The deck plate of a robot has an opening through which the battery lifts out. Design what closes it and holds up the thin plastic top cover there. One per robot, 300 a year.

Origin: centre of the opening, top of the deck plate.
- Opening: 370 × 256 mm (x by y). On the long sides it runs on outward in places: to y = 192 from x = −161 to 60, and to y = −151 from x = −60 to 60. So only the two short ends support reliably.
- Deck plate: M3 threads at x = ±192, y = ±50.
- Top cover: its inside lies 3.2 mm above the deck plate.
- An earthing foil, 40 × 40 mm, is stuck under the cover at x = −110, y = 45. Its tab hangs 7 mm down and a lead comes up to it from below.
- Load: a person's step, 700 N, in the middle.
- Nothing rigid within 45 mm below.

Only 3.2 mm is free under the cover, so this has to be a flat sheet without ribs or raised screw heads. I take 3.04 mm, which leaves the cover 0.2 mm above it and supported as soon as someone steps there.

Taken as a beam between the short ends, a 700 N step gives 700 × 370 / 4 = 65 N·m. Over 276 mm of width that is 152 MPa. 6061-T6 yields at about 240 MPa, so it springs back, and the sheet stays light to lift. It may sag about 17 mm, which the room below allows.

The sheet is laser cut to 396 × 276 mm, so it laps the ends by 13 mm and the sides, where there is plate, by 10 mm. Where the opening runs on, the sheet does not close it: strips 54 mm wide at +y and 13 mm wide at −y stay open. Nor does it hold up the cover there, and the cover, 4 mm ABS, cannot bridge the wide strip itself: the deck plate beyond lies 3.2 mm below it, and even with both edges firm, 700 N on a heel 60 mm wide in the middle gives 700 × 54 / 4 = 9.5 N·m, or 59 MPa, while ABS yields at about 40 MPa. So the sheet as drawn misses the need. It must reach from y = −161 to y = 202, 363 mm in all, to lap the plate by 10 mm there too; screws and window stay where they are. Four countersunk M3 screws finish flush. A 56 mm square window leaves 8 mm round the earthing foil and lets its lead through. The aluminium needs no coating in the dry space under the cover.

The part in CadQuery (millimetres):

```python
"""Battery hatch."""

import cadquery as cq

DECK_SINK = 6.7
SHEET = 3.04
CLEAR = {3: 3.4, 4: 4.5, 5: 5.5, 8: 9}
HATCH, HATCH_SCREWS, HATCH_WINDOW = (396, 276), [(a * 192, b * 50) for a in (-1, 1) for b in (-1, 1)], 56
EARTH_PAD = (-110, 45)

window = (
    cq.Workplane("XY")
    .center(*EARTH_PAD)
    .rect(HATCH_WINDOW, HATCH_WINDOW)
    .extrude(SHEET)
    .edges("|Z")
    .fillet(10)
)

# lies on the deck plate, and bears the top cover over the battery
hatch = (
    cq.Workplane("XY")
    .rect(*HATCH)
    .extrude(SHEET)
    .edges("|Z")
    .fillet(10)
    .cut(window)
    .faces(">Z")
    .workplane(origin=(0, 0, SHEET))
    .pushPoints(HATCH_SCREWS)
    .cskHole(CLEAR[3], DECK_SINK, 90)
)

result = hatch
```
